The controller board of a wet-running robot needs a closed housing, 40 a year. The board is 114 × 82 × 1.6 mm; measured from its middle, standoffs 6 mm high at (±53, ±28) bolt it through the housing's floor to the chassis with M3 studs. Twenty leads arrive with plugs fitted: four of 4 mm at each short end, and twelve of 3 mm in two groups on one long side. Each group is sealed by a pair of rubber combs, together 28.6 × 14.6 × 5 mm when free, which want about 11% of squeeze across their joint; a frame with two screws 37 mm apart presses them in. A screwed lid closes the top on a 3 mm foam gasket that should end at 2 mm. A chassis spine stands 53 mm from the middle on the other long side, and 42 mm of height is free, lid included.

Four undercut lead entries and eight screw lugs on a thin box would need a mould with slides, which 40 a year can't repay. I print it in PA12 powder and paint it, as the printed skin is porous.

The inside leaves 1 mm round the board; walls and floor are 1.2 mm and the box is 35 mm high. A rim 4.2 mm wide carries the gasket. Eight lugs rise 2 mm above it: the lid seats on them, so the foam is squeezed by a third however hard the screws are turned. The lug beside the spine ends 52.7 mm from the middle.

Each entry has a 26 × 11 mm window for the plugs. Outside it, a socket of 28 × 13 mm and 5 mm depth squeezes the combs from 14.6 to 13 mm, with a ledge behind them and a 1.2 mm lead-in at its mouth. Pilot holes of 2.3 mm take the frame's and lid's screws.

The model, in build123d:

```python
"""Controller box."""

import math
from build123d import *

CLEAR = {3: 3.4, 4: 4.5, 5: 5.5, 6: 6.6}  # clearance holes
DOWN = (Align.CENTER, Align.CENTER, Align.MAX)
UP = (Align.CENTER, Align.CENTER, Align.MIN)
CUP_X = (-89, 65)
CHEEK = 24
BULKHEADS = [x + way * CHEEK for x in CUP_X for way in (-1, 1)]
MID_X = sum(CUP_X) / 2
BOARD_R = 2
BOARD_SIZE = (114, 82)
BOARD_HOLE_Y = 28
BOARD_HOLES = [(x - MID_X, y) for x in BULKHEADS[1:3] for y in (-BOARD_HOLE_Y, BOARD_HOLE_Y)]
BOX_WALL, BOX_PLAY, BOX_RIM, BOX_RIM_T, BOX_H, LEAD_Z = 1.2, 1, 4.2, 2, 35, 25
GASKET_GAP = 2
LUG_AT, LUG_D, LUG_H, LUG_WEB, LUG_PILOT = 7.5, 6.4, 10, 3, 2.3
BOX_LUGS = [(0, -12), (90, 0), (180, 12), (270, 0)]
ENTRY, ENTRY_R, ENTRY_LAP, ENTRY_LEDGE, ENTRY_LEAD_IN, ENTRY_WALL = (28, 13), 1, 1, 3, 1.2, 2
COMB_T = 5
FRAME_SCREWS = [(-18.5, 0), (18.5, 0)]
END_COMB = (4, 4, 6.5)
SIDE_COMB = (6, 3, 4.4)
CONTROL_COMBS = [(180, -17.5, END_COMB, ["pump", "stop", "link", "tilt"]), (0, 17.5, END_COMB, ["right drive", "left drive", "lights", "power"]),  # the way it faces, and its place along that wall
                 (270, -30, SIDE_COMB, ["servo 2", "servo 1", "sensor 1", "valve 1", "sensor 2", "valve 2"]),
                 (270, 30, SIDE_COMB, ["sensor 4", "valve 4", "sensor 3", "valve 3", "servo 3", "servo 4"])]


def towards(origin, z_dir, x_dir=None):
    """The place at origin whose z axis points along z_dir."""
    return Plane(origin, x_dir or ((0, 1, 0) if abs(z_dir[0]) > 0.9 else (1, 0, 0)), z_dir).location


def on_top(points, z):
    return Locations(*[(x, y, z) for x, y in points])


def bore(diameter, depth):
    Cylinder(diameter / 2, depth, align=DOWN, mode=Mode.SUBTRACT)


def chamfered(sketch, floor, size, top):
    """The cutter for an entry's socket, from its floor to its top, with the lead-in at its mouth."""
    with BuildPart() as recess:
        extrude(Pos(0, 0, floor) * sketch, top - floor, dir=(0, 0, 1))
        loft([Pos(0, 0, top - size) * sketch, Pos(0, 0, top) * offset(sketch, size, mode=Mode.PRIVATE)], ruled=True)
    return recess.part


def box_outline(size, grow):
    """The room round a board, grown all round."""
    with BuildSketch() as outline:
        RectangleRounded(*(length + 2 * (BOX_PLAY + grow) for length in size), BOARD_R + BOX_PLAY + grow)
    return outline.sketch


def on_wall(size, facing, along=0):
    """The place on a box's inner face whose x axis points out."""
    return Rot(0, 0, facing) * Pos(size[facing // 90 % 2] / 2 + BOX_PLAY, along)


def box_lugs(size, turn=0):
    corners = [Pos(x * (size[0] / 2 - BOARD_R), y * (size[1] / 2 - BOARD_R)) * Rot(0, 0, math.degrees(math.atan2(y, x))) * Pos(BOARD_R + BOX_PLAY, 0) for x in (-1, 1) for y in (-1, 1)]
    between = [on_wall(size, *lug) for lug in BOX_LUGS if size == BOARD_SIZE]
    return [Rot(0, 0, turn) * place * Pos(LUG_AT, 0) for place in corners + between]


def on_entry(size, facing, along):
    """On the middle of the ledge that an entry's combs seat on, looking out of the box."""
    return on_wall(size, facing, along) * towards((ENTRY_LEDGE, 0, LEAD_Z), (1, 0, 0))


def entry_outline():
    with BuildSketch() as outline:
        RectangleRounded(*(length + 2 * ENTRY_WALL for length in ENTRY), ENTRY_R + ENTRY_WALL)
        SlotCenterToCenter(math.dist(*FRAME_SCREWS), LUG_D)
    return outline.sketch


def entry_window():
    with BuildSketch() as window:
        RectangleRounded(*(length - 2 * ENTRY_LAP for length in ENTRY), ENTRY_R)
    return window.sketch


size = BOARD_SIZE
holes = BOARD_HOLES
combs = CONTROL_COMBS
turn = 0

socket, entries = chamfered(RectangleRounded(*ENTRY, ENTRY_R), 0, ENTRY_LEAD_IN, COMB_T), [on_entry(size, *comb[:2]) for comb in combs]
with BuildPart() as box:
    extrude(box_outline(size, BOX_WALL), BOX_H)
    extrude(Pos(0, 0, BOX_H) * box_outline(size, BOX_RIM), -BOX_RIM_T)
    with Locations(*[place * Pos(0, 0, BOX_H + GASKET_GAP - LUG_H) for place in box_lugs(size, turn)]):
        Box(LUG_AT, LUG_WEB, LUG_H - GASKET_GAP, align=(Align.MAX, Align.CENTER, Align.MIN))
        Cylinder(LUG_D / 2, LUG_H, align=UP)
        Cylinder(LUG_PILOT / 2, LUG_H, align=UP, mode=Mode.SUBTRACT)
    for entry in entries:
        extrude(entry * Pos(0, 0, -ENTRY_LEDGE) * entry_outline(), ENTRY_LEDGE + COMB_T)
        extrude(entry * entry_window(), -ENTRY_LEDGE, mode=Mode.SUBTRACT)
        add(entry * socket, mode=Mode.SUBTRACT)
        with Locations(*[entry * Pos(*point, COMB_T) for point in FRAME_SCREWS]):
            bore(LUG_PILOT, COMB_T + ENTRY_LEDGE - BOX_WALL)
    extrude(Pos(0, 0, BOX_WALL) * box_outline(size, 0), BOX_H, mode=Mode.SUBTRACT)
    with on_top(holes, BOX_WALL):
        bore(CLEAR[3], BOX_WALL)

result = box.part
```
